- Lower shell for one half of a pool robot's lit bumper. It carries two light boards that must stay dry, although the bumper fills with water.
- x is outward from the middle plane, y along the robot, z up from the floor.
- Two upper shells meet over this one at y 0. They are 42 mm wide along a line at y ±194 and x 200, with corners of radius 68. The seam lies at z 157 and arches from y ±125 to z 169 at y 0, as a squared cosine.
- Chassis posts, 7.5 mm across with 2.9 mm bores, end at z 154.5 at x 81, y ±194. They stand on ears whose top is at z 141.5. Posts of the upper shells end on the seam at x 200, y ±75.
- Each board is a strip 14 wide and 1.6 thick on that line, from 91 to 249 mm along it from x 0, with 3.2 mm holes at 120.5 and 219.5.
- A 4 mm lead arrives from inside at the robot's rear, at x 56, z 154.
- A side cover lies below, up to z 152 at y 0.
- Impact: 24.5 kg at 13 m/min, 0.6 J.
- 40,000 a year.

A bumper that meets walls all day and should glow suggests polycarbonate, here in pale blue. I mould it with 3 mm walls as a rounded trough 15 mm deep, parted along the arched seam.

The boards can't rely on the shell's joints. Each lies in its own trough, with 0.8 mm of room round it and walls of 1.6 mm that rise to about the seam. Clear resin poured in covers board, lamps and solder joints. Two posts hold each board at z 151, so that resin also runs underneath.

The shell drops over the chassis posts with 1.3 mm of room on the diameter, because the long chassis and the bumper won't shrink alike. The screw holes there are 4.7 mm for the same reason. At the sides, screws from below draw each upper shell and this one together.

Four 5 mm drains empty the shell when the robot is lifted out. A notch in the inner wall lets the lead in; the front has the same notch, which keeps the shell symmetrical.

The part in CadQuery (millimetres):

```python
"""Bumper bottom."""

import math
import cadquery as cq

WALL = 2.5
THICK_WALL = 3.0
DRAFT = 1.0
LOW_DRAFT = 0.6  # cores, ribs and posts
BUMPER_X, BUMPER_Y, BUMPER_Z, BUMPER_R = 200, 194, 157, 68
BUMPER_WIDTH, BUMPER_DOWN, BUMPER_POWER = 42, 15, 2.5
BUMPER_ARCH, BUMPER_ARCH_Y = 12, 125
BUMPER_SCREW_X, BUMPER_SCREW_Y = 81, 75
BUMPER_POST_PLAY = 0.8  # more room in a bottom shell for the chassis's front and rear posts and their screws
BUMPER_DRAINS = (30, 260)
BUMPER_DRAIN_D = 5
LAMP_FIRST, LAMP_PITCH, LAMPS = 104, 33, 5  # along the middle line
LIGHT_BOARD_Z = 151
LIGHT_BOARD_WIDTH = 14
LIGHT_BOARD_END = 13
LAMP_RUNS = [LAMP_FIRST + k * LAMP_PITCH for k in range(LAMPS)]
LIGHT_SCREWS = (LAMP_FIRST + LAMP_PITCH / 2, LAMP_FIRST + 3.5 * LAMP_PITCH)
TROUGH_PLAY = 0.8
TROUGH_WALL = 1.6
TROUGH_TOP = 157.2
LIGHT_LEAD_X, LIGHT_LEAD_Z = 56, 154
CLEAR = 3.9
RECESS_D = 8.4
SMALL_PILOT = 2.3
SMALL_BOSS_D = 6
Z = cq.Vector(0, 0, 1)


def slope(length, draft=LOW_DRAFT):
    return length * math.tan(math.radians(draft))


def peg(at, d, length, draft=LOW_DRAFT):
    """A boss or hole that starts at d across and narrows downward."""
    return cq.Solid.makeCone(d / 2, d / 2 - slope(length, draft), length, at, Z * -1)


def pin(at, d, length):
    return cq.Solid.makeCylinder(d / 2, length, at, Z * -1)


def pilot(at, depth, d):
    """The cored hole for a thread-forming screw."""
    return peg(at, d + 0.1, depth)


def quadrant(centre, start, end, power, count, lean=0.0):
    """Evenly spaced points on a quarter of a superellipse from centre + start to centre + end, and their spacing."""
    turns = [(math.cos(k * math.pi / 400) ** (2 / power), math.sin(k * math.pi / 400) ** (2 / power)) for k in range(200)] + [(0, 1)]
    fine = [centre + start * (c * (1 - lean * s)) + end * s for c, s in turns]
    run = [0.0]
    for a, b in zip(fine, fine[1:]):
        run.append(run[-1] + (b - a).Length)
    points = [fine[0]]
    for k in range(1, count):
        s = run[-1] * k / count
        i = max(j for j, r in enumerate(run) if r <= s)
        points.append(fine[i] + (fine[i + 1] - fine[i]) * ((s - run[i]) / (run[i + 1] - run[i])))
    return points + [fine[-1]], run[-1] / count


def bow(centre, start, rise, end, power, count=6, lean=0.0):
    """A smooth curve from centre + start over centre + rise to centre + end; lean is the draft at its ends."""
    halves = [quadrant(centre, foot, rise, power, count, lean * rise.Length / foot.Length) for foot in (start, end)]
    ways = [
        (rise.normalized() - foot.normalized() * lean).normalized() * (step * way)
        for foot, (_, step), way in zip((start, end), halves, (1, -1))
    ]
    points = halves[0][0] + halves[1][0][-2::-1]
    return cq.Edge.makeSpline(points, tangents=ways, parameters=list(range(2 * count + 1)), scale=False)


def closed(edge):
    return cq.Wire.assembleEdges([edge, cq.Edge.makeLine(edge.endPoint(), edge.startPoint())])


BUMPER_FRONT, BUMPER_BEND, BUMPER_SIDE = BUMPER_X - BUMPER_R, BUMPER_R * math.pi / 2, BUMPER_Y - BUMPER_R


def bumper_z(y):
    return BUMPER_Z + BUMPER_ARCH * math.cos(min(abs(y) / BUMPER_ARCH_Y, 1) * math.pi / 2) ** 2


def bumper_line(run):
    """The point of the bumper's middle line so far from the middle of the rear, toward +x, and the outward direction there."""
    turn = min(max(run - BUMPER_FRONT, 0) / BUMPER_R, math.pi / 2)
    x = min(run, BUMPER_FRONT) + BUMPER_R * math.sin(turn)
    y = BUMPER_SIDE + BUMPER_R * math.cos(turn) - max(run - BUMPER_FRONT - BUMPER_BEND, 0)
    return cq.Vector(x, y, bumper_z(y)), cq.Vector(math.sin(turn), math.cos(turn), 0)


def bumper_form(inset=0.0, past=-0.05):
    """A quarter of the bumper below its seam, which it passes by past."""
    high, half = BUMPER_DOWN - inset + past, BUMPER_WIDTH / 2 - inset
    sections = []
    for k in range(25):
        at, out = bumper_line(k / 24 * (BUMPER_FRONT + BUMPER_BEND + BUMPER_SIDE))
        sections.append(closed(bow(at + Z * past, out * half, Z * -high, out * -half, BUMPER_POWER, 5, 0.04)))
    return cq.Workplane(obj=cq.Solid.makeLoft(sections))


def bumper_posts():
    """Where the shells are screwed together: at the rear into the chassis, at the side into each other."""
    return cq.Vector(BUMPER_SCREW_X, BUMPER_Y, BUMPER_Z), cq.Vector(BUMPER_X, BUMPER_SCREW_Y, bumper_z(BUMPER_SCREW_Y))


def lamp_strip(z, grow=0.0):
    """The outline of a light board at height z, so much larger."""
    start = LAMP_FIRST - LIGHT_BOARD_END - grow
    end = round(bumper_line(LAMP_RUNS[-1] + LIGHT_BOARD_END)[0].y) - grow
    half = LIGHT_BOARD_WIDTH / 2 + grow
    outer, inner = (BUMPER_R + half) * math.sqrt(0.5), (BUMPER_R - half) * math.sqrt(0.5)
    return (
        cq.Workplane("XY", origin=(0, 0, z))
        .moveTo(start, BUMPER_Y + half)
        .lineTo(BUMPER_FRONT, BUMPER_Y + half)
        .threePointArc((BUMPER_FRONT + outer, BUMPER_SIDE + outer), (BUMPER_X + half, BUMPER_SIDE))
        .lineTo(BUMPER_X + half, end)
        .lineTo(BUMPER_X - half, end)
        .lineTo(BUMPER_X - half, BUMPER_SIDE)
        .threePointArc((BUMPER_FRONT + inner, BUMPER_SIDE + inner), (BUMPER_FRONT, BUMPER_Y - half))
        .lineTo(start, BUMPER_Y - half)
        .close()
        .val()
    )


def trough(grow, draft):
    depth = BUMPER_DOWN + 2
    wires = [lamp_strip(TROUGH_TOP, grow), lamp_strip(TROUGH_TOP - depth, grow - slope(depth, draft))]
    return cq.Workplane(obj=cq.Solid.makeLoft(wires, True))


light_screws = [cq.Vector(at.x, at.y, LIGHT_BOARD_Z) for at, _ in map(bumper_line, LIGHT_SCREWS)]

# The room inside, less what stands in it
room = bumper_form(THICK_WALL, 1)
for at in bumper_posts():
    room = room.cut(peg(at, RECESS_D + 4, 20, -DRAFT))
for at in light_screws:
    room = room.cut(peg(at, SMALL_BOSS_D, 15, -LOW_DRAFT))
room = room.cut(trough(TROUGH_PLAY + TROUGH_WALL, -LOW_DRAFT).cut(trough(TROUGH_PLAY, LOW_DRAFT)))

shell = bumper_form().cut(room)
for at, play in zip(bumper_posts(), (BUMPER_POST_PLAY, 0)):
    shell = shell.cut(peg(at - Z * WALL, RECESS_D - 0.4 + play, 20, -DRAFT)).cut(pin(at + Z, CLEAR + play, 5))
for at in light_screws:
    shell = shell.cut(pilot(at, 6, SMALL_PILOT))
shell = shell.cut(cq.Solid.makeBox(1.1, 70, 40, cq.Vector(-1, 160, 130)))

# Drains, and a notch for the light lead
for at, _ in map(bumper_line, BUMPER_DRAINS):
    shell = shell.cut(pin(at, BUMPER_DRAIN_D, BUMPER_DOWN + 2))
notch = (
    cq.Workplane("XY", origin=(LIGHT_LEAD_X, BUMPER_Y - BUMPER_WIDTH / 2, LIGHT_LEAD_Z - 3))
    .rect(6, 12)
    .workplane(offset=8)
    .rect(6 + 2 * slope(8, 2), 12 + 2 * slope(8, 2))
    .loft(ruled=True)
)
shell = shell.cut(notch)

result = shell.mirror("XZ", union=True)
```
